- Joins a camera head to the top of its lifting rod.
- Datum: z = 0 where the flange lands on the mast's guide when lowered, on the rod's axis.
- Rod: stainless tube, 25 × 3 wall, up to 0.125 oversize as delivered, its end at z = 26. A 6 × 40 spring pin crosses it at z = 13.
- Landing face on the guide: must bear outside a 33 mm wiper and inside a 50 mm square.
- Head floor: a 5 mm plate with its underside at z = 34, held by four M6 × 12 screws from above on a 60 mm circle.
- An M16 cable gland, 46 from the axis, reaches 3 below the floor plate.
- Load: 10 kg on top, 42 N sideways about 170 above the floor, and 1.5 N m of twist from the pan motor.
- Outdoors. Ten a year.

Everything is round about the rod, so the flange is turned from 6061-T6 bar, then tapped and cross-drilled in a jig. A 25.1 mm socket takes the rod for 26 mm and ends in a shoulder; a thicker rod needs its socket bored to match. The weight rests on that shoulder, and the pin sees mainly pull and twist. The twist is small: 1.5 N m across 25 mm is 60 N. The side load pulls harder: 42 N some 195 above the pin is 8.2 N m, which pries over the shoulder's edge, 12.5 from the axis, and puts up to about 650 N on the pin. A 6 mm spring pin carries several kilonewtons in double shear.

The neck is 42 across, so its end reaches past the wiper to bear on the guide, and the 40 mm pin stays inside it. The plate above is 74 across and 8 thick. That gives the M6 screws 7 mm of thread, keeps 4 mm of metal outside them and leaves 1 mm to the gland's thread. The floor can shift 0.3 mm in its 6.6 mm screw holes, so at least 0.7 mm of that gap remains. A rim of 76 would leave no gap and could foul the gland. The tapped holes come out beside the neck, so they can go right through. A 20 mm bore continues above the socket.

The model, in CadQuery:

```python
"""Head flange."""

import cadquery as cq

HULL_TOP = 492
LID_T = 6
LID_TOP = HULL_TOP + LID_T
ROD_R = 12.5
TUBE_TOP = 836
GUIDE_LIP = 6
COLLAR_Z = 1374

FLANGE_Z, FLANGE_SOCKET = TUBE_TOP + GUIDE_LIP, 26
FLANGE_H = COLLAR_Z - LID_TOP - FLANGE_Z
# The rim, 37 from the axis, clears the thread of the floor's cable gland by 1.
HEAD_FLANGE = [(13.1, 0), (20.5, 0), (21, 0.5), (21, FLANGE_SOCKET), (36.5, FLANGE_SOCKET), (37, FLANGE_SOCKET + 0.5), (37, FLANGE_H - 0.5), (36.5, FLANGE_H),
               (10, FLANGE_H), (10, FLANGE_SOCKET), (ROD_R + 0.05, FLANGE_SOCKET), (ROD_R + 0.05, 0.55)]

ROD_PIN = cq.Workplane("XZ", origin=(0, 0, FLANGE_SOCKET / 2)).circle(6 / 2).extrude(22, both=True)

flange = (
    cq.Workplane("XZ")
    .polyline(HEAD_FLANGE)
    .close()
    .revolve(360, (0, 0, 0), (0, 1, 0))
    .faces(">Z")
    .workplane(origin=(0, 0, FLANGE_H))
    .polarArray(30, 45, 360, 4)
    .hole(6)
    .cut(ROD_PIN)
)

result = flange
```
